This body rides on a slide and carries a gripper: a lifting cylinder in front, two thin steel fingers behind. Datum: x from the cylinder's axis, y from its mounting face (rearward), z from the plate below.
- Plate: 3 mm dowels at (-23, 9) and (11, 12), M4 threads at (-21, 19) and (9.5, 25). Its front edge is at y = 0.2.
- Cylinder: x -20 to 16, z -4.5 to 32.5, 9 thick. M2 screws at (x, z) = (±5.5, 25) and (-5.5, 4.5).
- Fingers slide on a face at y = 6. Their guide reaches z = 39, with M3 screws at (±13, 22) and 2.5 mm dowels at (±8.5, 22).
- A set screw lands at (-25, -4.5), z = 30.
- End stops meet x = 16 at y = 25.5, z = 3 and 17, with up to 55 N.
- Moving parts above: z = 40; behind the guide, z = 19.5.
- 10 a year.

One milled piece keeps cylinder, fingers and stop face in fixed relation. 6061 keeps the moving mass low. It is hard anodised because steel fingers rub on its rear wall face. The reamed and tapped holes are plugged for this: a 0.03 mm coat would close the 3.02 mm holes to 2.99, too tight for the dowels.

The body is 45 x 31 x 19, which leaves 0.5 mm under the parts that move behind the guide. Its right end is the stop face and covers both contact heights. From its front edge rises a 6 mm wall, 39 high. The cylinder screws to the wall's front and the finger guide to its rear, so the wall's thickness sets the fingers' plane.

A leg at the left comes forward beside the cylinder with 0.2 mm play. A 0.2 mm feeler held in this gap squares the cylinder while its screws are tightened. Its top, at z = 30, takes the set screw. The leg reaches down to z = -4.5, in front of the plate.

The M4 screws sit in counterbores, with their heads bearing at z = 14.5. Two reamed holes in the underside slip over the dowels.

CAD program (CadQuery, mm):

```python
"""Carriage block."""

import cadquery as cq

SIDES = (-1, 1)
PITCH = {2: 0.4, 2.5: 0.45, 3: 0.5, 4: 0.7, 5: 0.8, 6: 1, 8: 1.25}
CLEARANCE = {2: 2.4, 2.5: 2.9, 3: 3.4, 4: 4.5, 5: 5.5, 6: 6.6}
COUNTERBORE = {2.5: 5, 3: 6.2, 4: 7.6, 5: 9.5}
LEAD_IN = 0.3
DOWEL_D = 3
DOWEL_HOLE = 6
PRESS_FIT, SLIP_FIT = -0.02, 0.02  # reamed holes, against their dowels
BLOCK_LEFT, BLOCK_RIGHT, BLOCK_D, BLOCK_H = -29, 16, 31, 19
WALL_LEFT, WALL_T, WALL_H, LEG_H, LEG_PLAY = -19, 6, 39, 30, 0.2
BLOCK_SCREWS, BLOCK_DOWELS, BLOCK_SEAT = [(-21, 19), (9.5, 25)], [(-23, 9), (11, 12)], 14.5
DRIVE_LEFT = -20
DRIVE_T = 9
DRIVE_DROP = 4.5
DRIVE_SCREWS = [(-5.5, 25), (5.5, 25), (-5.5, 4.5)]
GUIDE_SCREW_X = 13
GUIDE_SCREW_Z = 22
GUIDE_PIN_X = 8.5
GUIDE_PIN_D = 2.5


def block(xs, ys, zs):
    """A box between three pairs of limits."""
    return cq.Workplane(origin=(xs[0], ys[0], zs[0])).box(
        xs[1] - xs[0], ys[1] - ys[0], zs[1] - zs[0], centered=False
    )


def tap_drill(d, pitch=None):
    return round(d - (pitch or PITCH[d]), 2 if d <= 3 else 1)


def blind_hole(d, depth, core, beyond, point=0.3):
    """A tapped or reamed hole, and under it what is left of the drill's hole and point."""
    floor = depth + beyond
    profile = [
        (0, 0),
        (d / 2 + LEAD_IN, 0),
        (d / 2, -LEAD_IN),
        (d / 2, -depth),
        (core / 2, -depth),
        (core / 2, -floor),
        (0, -floor - point * core),
    ]
    return cq.Workplane("XZ").polyline(profile).close().revolve(360, (0, 0, 0), (0, 1, 0)).val()


def tapped(d, depth):
    return blind_hole(d, depth, tap_drill(d), 2 * PITCH[d])


def reamed(d, depth):
    return blind_hole(d, depth, round(d - 0.2, 1), 0.8)


LEG_XS = (BLOCK_LEFT, DRIVE_LEFT - LEG_PLAY)
GUIDE_SCREWS, GUIDE_PINS = ([(x * s, GUIDE_SCREW_Z) for s in SIDES] for x in (GUIDE_SCREW_X, GUIDE_PIN_X))

body = (
    block((BLOCK_LEFT, BLOCK_RIGHT), (0, BLOCK_D), (0, BLOCK_H))
    .union(block((BLOCK_LEFT, BLOCK_RIGHT), (0, WALL_T), (0, LEG_H)))
    .union(block((WALL_LEFT, BLOCK_RIGHT), (0, WALL_T), (0, WALL_H)))  # carries the drive in front and the fingers behind
    .union(block(LEG_XS, (-DRIVE_T, 0), (-DRIVE_DROP, LEG_H)))  # squares the drive, and takes the opening screw
)

body = (
    body.copyWorkplane(cq.Workplane("XY", origin=(0, 0, BLOCK_H)))
    .pushPoints(BLOCK_SCREWS)
    .cboreHole(CLEARANCE[4], COUNTERBORE[4], BLOCK_H - BLOCK_SEAT)
)

dowel_hole = reamed(DOWEL_D + SLIP_FIT, DOWEL_HOLE)
body = (
    body.copyWorkplane(cq.Workplane("YX"))
    .pushPoints([(y, x) for x, y in BLOCK_DOWELS])
    .cutEach(lambda loc: dowel_hole.moved(loc), True)
)

for d, points in ((2, DRIVE_SCREWS[:2]), (3, GUIDE_SCREWS), (GUIDE_PIN_D + PRESS_FIT, GUIDE_PINS)):
    # through holes with a lead-in at the mouth
    body = body.copyWorkplane(cq.Workplane("XZ")).pushPoints(points).cskHole(d, d + 2 * LEAD_IN, 90)

drive_hole = tapped(2, WALL_T)
body = (
    body.copyWorkplane(cq.Workplane("XZ"))
    .pushPoints(DRIVE_SCREWS[2:])
    .cutEach(lambda loc: drive_hole.moved(loc), True)
)

result = body
```
